The tail rotor of a crop spraying helicopter has two blades, each in a grip that turns on its own bearings to change pitch. This part carries both grips on the tail shaft. Distances run outward from the shaft's axis, the same on both sides.

- Shaft: 8 mm, with a flat for an M4 set screw; 0.5 N m.
- In each grip, ball bearings 5 × 11 × 5 lie at 9 to 14 and 21.5 to 26.5, with a thrust bearing of 5 mm bore between them.
- An M3 screw and washer at 26.5 hold each grip on.
- Each blade with its grip pulls outward with about 850 N at 5,760 rpm.
- Blade thrust is 17.5 N each at peak, centred at 150.
- Along the shaft, the pitch slider comes within 8.5 of the blades' axis.
- Outdoors in spray mist; 200 a year.

Both journals must share one axis, so the hub is a single turned piece: a 16 mm body with a 5 mm journal on each side, out to 26.5. Its radius of 8 leaves 0.5 to the slider. Stainless 303 needs no coating on the bearing fits and turns cleanly.

A 6.8 mm step from 8 to 9 touches only the bearing's inner ring. The end threads are 8 deep, so the journal's root stays solid. The 8 mm shaft bore is reamed across the body, with an M4 thread beside it for the set screw.

The root is the weak place. Blade thrust bends it with 17.5 N × 141 mm = 2.5 N m, about 200 MPa on 5 mm, and the pull adds 850 / 19.6 = 43 MPa. Annealed 303 would be at its limit, so the bar must be cold drawn. The bearing bore fixes the 5 mm. A sharp corner at 9 would pile up the stress just there, and a crack that starts there could throw a blade: so the journal's corner has a smooth radius of 0.15 mm, the most that the bearing's own corner clears. Even then, fatigue at this corner has to be tested.

The part in CadQuery (millimetres):

```python
"""Tail hub. Its journals lie along z and the shaft along x."""

import cadquery as cq

PITCH = {2.5: 0.45, 3: 0.5, 4: 0.7, 5: 0.8, 6: 1, 8: 1.25}  # ISO metric coarse
CORE = {2.5: 2.05, 3: 2.5, 4: 3.3, 5: 4.2, 6: 5, 8: 6.8}
BEARING = {"6002": (15, 32, 9), "6802": (15, 24, 5), "6806": (30, 42, 7), "6900": (10, 22, 6), "6901": (12, 24, 6),
           "6800": (10, 19, 5), "688": (8, 16, 5), "685": (5, 11, 5)}  # bore, outside, width
TAIL_THRUST = (5, 10, 4)
SIDES = (-1, 1)  # the two journals, toward -z and +z


def tapped(body, size, depth, z, side):
    """Blind threads: the core hole runs three pitches deeper."""
    end = cq.Workplane("XY", origin=(0, 0, side * z))
    thread = end.circle(size / 2).extrude(-side * depth)
    core = end.circle(CORE[size] / 2).extrude(-side * (depth + 3 * PITCH[size]))
    return body.cut(thread).cut(core)


TAIL_SHAFT_D = 8
TAIL_THREAD = 8
TAIL_HUB_D, TAIL_GRIP_ROOT, TAIL_GRIP_WEB, TAIL_SHIM = 16, 9, 17, 0.5
TAIL_OUTER_BEARING = TAIL_GRIP_WEB + TAIL_THRUST[2] + TAIL_SHIM
TAIL_JOURNAL = TAIL_OUTER_BEARING + BEARING["685"][2]
TAIL_ROOT_RADIUS = 0.15  # in the journals' corners, turned smooth; the bearing's own corner clears no more
TAIL_HUB_END = [(TAIL_HUB_D / 2, TAIL_GRIP_ROOT - 1), (3.4, TAIL_GRIP_ROOT - 1), (3.4, TAIL_GRIP_ROOT),
                (2.5, TAIL_GRIP_ROOT), (2.5, TAIL_JOURNAL), (0, TAIL_JOURNAL)]
TAIL_HUB_PROFILE = [(r, -z) for r, z in TAIL_HUB_END[::-1]] + TAIL_HUB_END

hub = (
    cq.Workplane("XZ")
    .polyline(TAIL_HUB_PROFILE)
    .close()
    .revolve(360, (0, 0), (0, 1))
)
hub = hub.faces("<Z or >Z").edges().chamfer(0.2)
hub = hub.edges("%CIRCLE").filter(lambda edge: edge.radius() > TAIL_HUB_D / 2 - 0.1).chamfer(0.6)
hub = (
    hub.edges("%CIRCLE")
    .filter(lambda edge: edge.radius() < 3 and abs(edge.Center().z) < TAIL_GRIP_ROOT + 1)
    .fillet(TAIL_ROOT_RADIUS)
)

for s in SIDES:
    hub = tapped(hub, 3, TAIL_THREAD, TAIL_JOURNAL, s)

hub = hub.cut(cq.Workplane("YZ").circle(TAIL_SHAFT_D / 2).extrude(TAIL_HUB_D / 2, both=True))
hub = hub.cut(cq.Workplane("XZ").circle(4 / 2).extrude(-TAIL_HUB_D / 2))

result = hub
```
